At the foot of a tilting forklift mast, a tie joins two lugs, each welded to a mast rail. Take the tilt pins' axis and the midline as datum. The lugs' inner faces stand at y ±290.5 and are available from 27 to 78 mm ahead of the pins and from 69 mm below to 36 mm above them. Each tilt cylinder can push its lug forward with 31 kN, 16 mm inboard of the rail's centre, which twists the rails. The cylinders' fork ends reach 22 mm ahead of the pins. A moving cross plate passes 64 mm ahead. The tie also holds an M12 × 1 proximity switch, 60 mm long, at y −243 and 68 mm above the pins, aimed at that plate. 150 a year.

The two cylinders bend this tie evenly from end to end: 31 kN × 16 mm = 0.5 kN·m. I use the lugs' full height of 105 mm and S355 plate 15.9 mm thick. The stress is then 0.5 kN·m / 4,410 mm³ = 113 MPa, even if the rails take no share.

The plate stands 27 mm ahead of the pins. That leaves 5 mm to the cylinders' fork ends and about 20 mm to the moving plate.

The switch sits above the tie's top edge, so an ear 44 mm wide rises there, with a tapped hole through it. The thread lets the fitter set the sensing gap by turning the switch. The hole lies outside the 105 mm depth that carries the bending. Ear and tie are plasma-cut as one outline, with a 5 mm radius where they meet.

CAD program (build123d, mm):

```python
"""Lower tie. x = 0 is the plate's mid-plane, y = 0 the midline and z = 0 the floor; the tilt pins' axis lies at x = -35, z = 139."""

import math
from build123d import *

T16 = 15.88
T19 = 19.05
LOW_TIE_Z = (70, 175)
TILT_Y = 300
X, Y, Z = Vector(1, 0, 0), Vector(0, 1, 0), Vector(0, 0, 1)
CUT = Mode.SUBTRACT


def sin(angle):
    return math.sin(math.radians(angle))


def tan(angle):
    return math.tan(math.radians(angle))


def flank(y):
    """Sketch plane seen from the near side: (x, z), thickness toward -y."""
    return Plane((0, y, 0), X, -Y)


def cross(x):
    """Sketch plane across the truck: (y, z), thickness toward +x."""
    return Plane((x, 0, 0), Y, X)


def at(point, axis=Z, x_dir=None):
    """The place of a piece whose own z lies along axis."""
    axis = Vector(axis).normalized()
    if x_dir is None:
        x_dir = Y - axis * axis.Y if abs(axis.X) > 0.7 else X - axis * axis.X
    return Location(Plane(Vector(point), x_dir, axis))


def path(points, closed=True):
    """Lines through corners (u, v) or (u, v, radius), joined by tangent arcs."""
    spots = [Vector(p[0], p[1]) for p in points]
    stops, edges = [], []
    for k, here in enumerate(spots):
        radius = points[k][2] if len(points[k]) > 2 else 0
        if not radius:
            stops.append((here, None, here))
            continue
        back, on = (spots[k - 1] - here).normalized(), (spots[(k + 1) % len(spots)] - here).normalized()
        half = back.get_angle(on) / 2
        crown = here + (back + on).normalized() * (radius / sin(half) - radius)
        stops.append((here + back * (radius / tan(half)), crown, here + on * (radius / tan(half))))
    for k, (start, crown, end) in enumerate(stops):
        if crown is not None:
            edges.append(Edge.make_three_point_arc(start, crown, end))
        following = stops[(k + 1) % len(stops)][0]
        if (closed or k + 1 < len(stops)) and (following - end).length > 1e-4:
            edges.append(Edge.make_line(end, following))
    return edges


def outline(points):
    return Face(Wire(path(points)))


def plate(plane, points, thickness, mode=Mode.ADD):
    extrude(plane * outline(points), thickness, dir=plane.z_dir, mode=mode)


def bosses(points, axis, d, length, mode=Mode.ADD):
    with Locations(*[at(p, axis) for p in points]):
        Cylinder(d / 2, length, align=(Align.CENTER, Align.CENTER, Align.MIN), mode=mode)


def holes(points, axis, d, depth):
    bosses(points, axis, d, depth, CUT)


def flat_piece(points, thickness, drilled=(), windows=(), plane=flank):
    """A cut plate about its own mid-plane. drilled: (d, [(u, v), ...])."""
    with BuildPart() as piece:
        base = plane(0).offset(-thickness / 2)
        plate(base, points, thickness)
        for window in windows:
            plate(base, window, thickness, CUT)
        for d, spots in drilled:
            holes([base.from_local_coords(p) for p in spots], base.z_dir, d, thickness)
    return piece.part


SWITCH_RAIL_Y = -243
MAST_SWITCH_Z = (207, 1432)

half, (foot, top), ear = TILT_Y - T19 / 2, LOW_TIE_Z, MAST_SWITCH_Z[0] + 21

result = flat_piece([(-half, foot), (half, foot), (half, top), (SWITCH_RAIL_Y + 22, top, 5), (SWITCH_RAIL_Y + 22, ear, 10), (SWITCH_RAIL_Y - 22, ear, 10),
                   (SWITCH_RAIL_Y - 22, top, 5), (-half, top)], T16, [(12, [(SWITCH_RAIL_Y, MAST_SWITCH_Z[0])])], plane=cross)
```
